- Raises a bucket seat above a steel floor, in a cockpit that moves.
- Datum: floor, z = 0; x right, y forward.
- Two seat runners, 40 wide and 295 long, stand at x = ±150 with their undersides at z = 86. Each has M8 threads at y = -325 and -80.
- The screws are turned from below, through holes in the floor under each thread.
- Rider, seat and motion press down with 1.8 kN. The lap belt is anchored to the seat, so its pull comes through the same screws.
- On the right, a button console starts at x = 222.
- Feet and cleaning mops reach it. Indoors. 80 a year.

The screws come from below, so the plinth has to be hollow and open at the bottom. One sheet of S235, 3.04 thick, is laser cut and folded down on all four sides into a box, which is then welded to the floor. Closed sides and welded corners keep dirt out.

Outside it is 360 x 321 and 86 high. The side walls stand close under the runners: their inner faces are 27 from the screws' line. With half the load on each side, 900 x 27 = 24 N m bends the top along 295 mm of runner, or 54 MPa, before counting any help from the end walls.

The walls stop 0.4 short of each corner, so that they fold without touching. Folding alone leaves each corner open: a slit 0.6 wide up its height and a hole 3 mm square at its top let mop water and dirt in, and the raw edges face the feet. So before the plinth goes on the floor, all four corners are welded over their full height, with the hole at the top, and ground to a radius of 6. That is the bends' own outer radius, so the corners run smoothly into the top. It leaves 1.8 of weld at the thinnest, which is enough to seal, and the sum above asks no strength of the corners. Four 9 mm holes take the M8 screws, and 27 mm to the wall leaves room for head and key.

CAD program (build123d, mm):

```python
"""Plinth."""

import math
from build123d import *

FLOOR_T = 3.04
CLEAR = {3: 3.4, 4: 4.5, 5: 5.5, 6: 6.6, 8: 9.0}
DRILL_POINT = 140
PLINTH_S, PLINTH_Y, PLINTH_H = 177, (-360, -45), 83
SEAT_SCREWS = [(x, y) for x in (-150, 150) for y in (-325, -80)]
LOW = (Align.CENTER, Align.CENTER, Align.MIN)


def tan(degrees):
    return math.tan(math.radians(degrees))


def turned(outline):
    """Revolves an outline of (radius, z) about z."""
    with BuildSketch(Plane.XZ) as section:
        Polygon(*outline, align=None)
    revolve(section.sketch, Axis.Z)


def drilled(d, depth, point=DRILL_POINT):
    """A hole down from each current location; it ends in the drill's point, or flat."""
    tip = depth + (d / 2 / tan(point / 2) if point else 0)
    with BuildPart() as drill:
        turned([(0, 0), (0, -tip), (d / 2, -depth), (d / 2, 0)])
    add(drill.part, mode=Mode.SUBTRACT)


# One folded sheet, drawn with its corners welded shut and ground to the bends' outer radius
rear, front = PLINTH_Y
middle = (0, (rear + front) / 2, 0)
with BuildPart() as room:  # what the sheet encloses
    with Locations(middle):
        Box(2 * PLINTH_S, front - rear, PLINTH_H, align=LOW)
    fillet(room.edges().group_by(Axis.Z)[-1], FLOOR_T)
with BuildPart() as plinth:
    with Locations(middle):
        Box(2 * (PLINTH_S + FLOOR_T), front - rear + 2 * FLOOR_T, PLINTH_H + FLOOR_T, align=LOW)
    fillet(plinth.edges().filter_by(Axis.Z) + plinth.edges().group_by(Axis.Z)[-1], 2 * FLOOR_T)
    add(room.part, mode=Mode.SUBTRACT)
    with Locations(*[(x, y, PLINTH_H + FLOOR_T) for x, y in SEAT_SCREWS]):
        drilled(CLEAR[8], FLOOR_T, point=False)

result = plinth.part
```
